- Covers the 9 W LED lamp on top of a microscope's arm, keeping fingers and dust off the lamp and its wires while letting heat out.
- Measure from the optical axis, y to the rear, and up from the arm's flat top.
- Lamp: a flange 71.5 mm across and 4 mm high, which should centre the cover; above it a 52 mm barrel. Screw heads reach 53 mm up and the wires loop to 57 mm.
- Arm: 80 mm wide, its front end rounded to a 40 mm radius. The wires leave an opening 42 mm wide from y = 46 to 100 mm.
- Two 2.9 mm tapping screws come up through the arm at (±28, 100) and stand 8 mm above it.
- A shelf hangs 178 mm above the arm.
- Loads: handling and wiping with 70% ethanol, in rooms of 5 to 40 °C.
- 400 a year; any mould must be a simple two-part tool.

With only a two-part tool allowed, every feature here draws along the vertical. The cover is moulded in ABS with a 2.8 mm wall and sides that taper by 1°.

- **Shape:** a round front of 39 mm radius runs into straight sides that end at y = 112. It is 88 mm high, and its back slopes down from y = 36.
- **Centring:** the inside is 72.4 mm wide at the bottom, so the 71.5 mm lamp flange places it to within half a millimetre.
- **Vents:** five slots, 41 x 3 mm outside and narrowing to 2.6 mm inside, pass straight up through the sloping back. On a vertical wall they would need a side core.
- **Ribs:** the side grooves are 0.7 mm deep and leave 2.1 mm of wall. They start 8 mm up and run out at the top, so they draw too.
- **Screws:** two bosses, 5.6 mm across at the mouth, have tapered holes 12.5 mm deep for the 8 mm of screw. Nothing shows from above.

How the ABS stands lamp heat and ethanol together is to be tested.

The part in FreeCAD (millimetres):

```python
"""Lamp cover."""

import math

import FreeCAD as App
import Part
from FreeCAD import Vector

X, Y, Z = Vector(1, 0, 0), Vector(0, 1, 0), Vector(0, 0, 1)


def pairs(*places):
    return [(side * x, *rest) for x, *rest in places for side in (-1, 1)]


COVER_R, COVER_H, COVER_REAR, COVER_CREST, COVER_WALL, RIB_PITCH = 39, 88, 112, 36, 2.8, 10
COVER_HOLES = pairs((28, 100))


def prism(points, direction):
    points = [Vector(*p) for p in points]
    return Part.Face(Part.makePolygon(points + points[:1])).extrude(direction)


def cover_form(wall):
    r, rear, height = COVER_R - wall, COVER_REAR - wall, COVER_H - wall
    inset = height * math.tan(math.radians(1))
    front = Part.makeCone(r, r - inset, height, Vector(), Z, 180).rotated(Vector(), Z, 180)
    across = prism([(-r, 0, 0), (r, 0, 0), (r - inset, 0, height), (inset - r, 0, height)], Vector(0, rear, 0))
    along = prism(
        [(-r - 1, -1, 0), (-r - 1, rear, 0), (-r - 1, rear - inset, height), (-r - 1, -1, height)],
        Vector(2 * r + 2, 0, 0),
    )
    form = front.fuse(across.common(along)).removeSplitter()
    above = Part.makeBox(200, 200, 100 + wall, Vector(-100, -50, -wall))
    form = form.cut(above.transformed(cover_back(COVER_CREST).toMatrix()))
    top = max(form.Faces, key=lambda f: f.CenterOfMass.z)
    return form.makeFillet(3.5 - wall, top.Edges)


def cover_back(y):
    """The place at y on the cover's sloping back."""
    rise, run = COVER_H - 4, COVER_REAR - COVER_CREST
    return App.Placement(
        Vector(0, y, COVER_H - (y - COVER_CREST) * rise / run),
        App.Rotation(X, -math.degrees(math.atan2(rise, run))),
    )


def slot(length, r, y, z):
    """Outline of a slot along x, with length between the centres of its ends."""
    h = length / 2
    a, b, c, d = Vector(-h, y - r, z), Vector(h, y - r, z), Vector(h, y + r, z), Vector(-h, y + r, z)
    return Part.Wire([
        Part.makeLine(a, b),
        Part.Arc(b, Vector(h + r, y, z), c).toShape(),
        Part.makeLine(c, d),
        Part.Arc(d, Vector(-h - r, y, z), a).toShape(),
    ])


groove = prism([(-0.8, -1.6, 0), (1, -3.4, 0), (1, 3.4, 0), (-0.8, 1.6, 0)], Vector(0, 0, COVER_H))
groove = groove.transformed(App.Placement(Vector(COVER_R, 0, 8), App.Rotation(Y, -1)).toMatrix())

cover = cover_form(0)
places = [App.Placement(Vector(0, y, 0), App.Rotation(Z, a)) for y in range(RIB_PITCH // 2, 100, RIB_PITCH) for a in (0, 180)]
places += [App.Placement(Vector(), App.Rotation(Z, -7.5 - 15 * k)) for k in range(12)]
cover = cover.cut([groove.transformed(place.toMatrix()) for place in places])
cover = cover.cut([
    Part.makeCylinder(6, 2 * COVER_R, cover_back(y).multVec(Vector(-COVER_R, 0, 5)), X)
    for y in range(45, 100, RIB_PITCH)
])
cover = cover.cut(cover_form(COVER_WALL))

for y in range(50, 100, RIB_PITCH):  # vents
    z = cover_back(y).Base.z - 10
    flare = 14 * math.tan(math.radians(3))
    cover = cover.cut(Part.makeLoft([slot(38, 1, y, z), slot(38, 1 + flare, y, z + 14)], True, True))

bosses = []
boss_limit = cover_form(COVER_WALL / 2)
for x, y in COVER_HOLES:
    boss = Part.makeCone(2.8, 3.1, 22, Vector(x, y, 0))
    boss = boss.cut(Part.makeCone(1.2, 1.1, 12.5, Vector(x, y, 0)))
    bosses.append(boss.common(boss_limit))
cover = cover.fuse(bosses).removeSplitter()

result = cover
Part.show(result)
```
